A robot's elbow must stop mechanically just past its working range of ±147.5°. A block under the upper arm swings between two fixed bolts on the lower arm.

Datum: the elbow axis, and the upper arm's flat underside, with depths going down.
- Stop bolts: heads of 13 mm, at radius 72 mm, 17.2° either side of the line opposite the block's middle position. The heads lie between depths 4.9 and 12.9.
- The lower arm's surface is at depth 14.5.
- A rubber pad 5 mm thick goes on each side that strikes.
- With the pads crushed flat, the elbow must still stop before 152.8°, where a cover would touch the lower arm.
- Free room under the arm: radius 59 to 88 mm.
- The drive can push with 98 N m; blows at reduced speed come on top and will be tested.
- 1,500 a year.

Width decides the stopping angle. A block 13 mm wide, with its pad and half a bolt head, puts the bolt 18 mm off centre, which is 14.5° at 72 mm. The pad meets at 180 − 17.2 − 14.5 = 148.3°, and bare steel would at 152.4°. Both fall inside the limits.

At 98 N m the bolt pushes with 1.4 kN, about 8 mm below the arm. To tip the block over its edge, 6.5 mm from the screws, that needs 1.7 kN of clamping. To keep it from sliding takes more. The bolt pushes 69.7 mm from the elbow axis, almost in line with the inner screw at 68.5 mm, so that screw takes 1.25 kN of the push. At a friction of 0.15 it would have to clamp with 8.3 kN. Two M5 screws give at least 5 kN each, so the block doesn't tip, but it can slip by the 0.25 mm of play round the screws, even without a blow. The screws then hold it in shear, and 1.25 kN is little for an M5. Bare steel then meets at 152.6°, still inside the limit. Slipping can work the screws loose, so they get threadlocker. The screws' heads are sunk 5.5 mm, so nothing stands below the block.

It is 22 mm long, to give the pads a face, and 11.5 mm high, which leaves 3 mm over the lower arm. I mill it from C45 bright bar: the shape is a plain block, and steel keeps its edges under repeated blows.

The model, in CadQuery:

```python
"""Elbow stop block, drawn upside down: z = 0 is the upper arm's underside, and z is the depth below it.
The origin is the block's middle, 74 mm from the elbow axis."""

import math
import cadquery as cq


def circle(pcd, count, start=0, x=0):
    """Places on a bolt circle."""
    turns = [math.radians(start + 360 * k / count) for k in range(count)]
    return [(x + pcd / 2 * math.cos(a), pcd / 2 * math.sin(a)) for a in turns]


CLEAR = {3: 3.4, 4: 4.5, 5: 5.5, 6: 6.6, 8: 9, 10: 11}
HEAD = {3: 5.5, 4: 7, 5: 8.5, 6: 10, 8: 13}
WIDE_SLIP = 0.18
BLOCK_L = 22
BLOCK_H = 11.5
J2_BLOCK = (13, 0, 5, circle(11, 2))  # wide, sunk, screw, screws

BLOCK_EDGE, HEAD_PLAY = 1, 0.5


def block_width(wide, sunk):
    return wide - WIDE_SLIP * bool(sunk)


wide, sunk, screw, screws = J2_BLOCK

block = (
    cq.Workplane("XY", origin=(0, 0, -sunk))
    .rect(BLOCK_L, block_width(wide, sunk))
    .extrude(BLOCK_H + sunk)
    .edges("|Z")
    .fillet(BLOCK_EDGE)
    .faces(">Z")
    .workplane(origin=(0, 0, BLOCK_H))
    .pushPoints(screws)
    .cboreHole(CLEAR[screw], HEAD[screw] + HEAD_PLAY, screw + HEAD_PLAY)
)

result = block
```
